- Holds the lowest part of ten coil turns down in a slotted insulating comb.
- Datum: the coil's axis, at the middle of the comb.
- Coil: 8 mm tube, 76 mm bore, turns 15 mm apart, the middle of the comb lying between two turns.
- Three M4 insulating screws come up from below, at the middle and 60 mm to each side. Their tips end 27.5 mm below the axis.
- It goes in from the coil's open end, after the coil is in place.
- Live coil: about 0.6 kV rms between turns at 13.56 MHz. Tube temperature up to about 110 °C.
- One per box, 200 a year.

The part lies across live turns at 110 °C and has to hold a thread. PTFE insulates well but creeps under a screw. PEEK stays stiff up to its glass transition near 143 °C, so I tap the screws straight into it and need no metal nuts in the field.

A plain sawn bar does the work. It is 150 mm long, to cover all ten turns, and 15 mm wide. In a 76 mm bore its two lower edges touch each turn 37.25 mm below the axis, so it sits on two lines and cannot rock.

At 10 mm thick its top is 27.25 mm below the axis, just above the screw tips, so the threads are used almost fully and nothing stands out. The three M4 holes are 60 mm apart, four pitches, which puts each midway between turns.

The model, in CadQuery:

```python
"""Coil keeper. Lies inside the coil and clamps the turns into the comb.

The origin is the middle of the underside, 37.25 mm below the coil's axis; x runs along the coil, z points up.
"""

import cadquery as cq

COIL_TURNS = 11
COIL_PITCH = 15
COMB_L = (COIL_TURNS - 1) * COIL_PITCH
KEEPER_W = 15
KEEPER_T = 10

keeper = (
    cq.Workplane("XY")
    .box(COMB_L, KEEPER_W, KEEPER_T, centered=(True, True, False))
    .faces(">Z")
    .workplane()
    .rarray(4 * COIL_PITCH, 1, 3, 1)
    .hole(4)
)

result = keeper
```
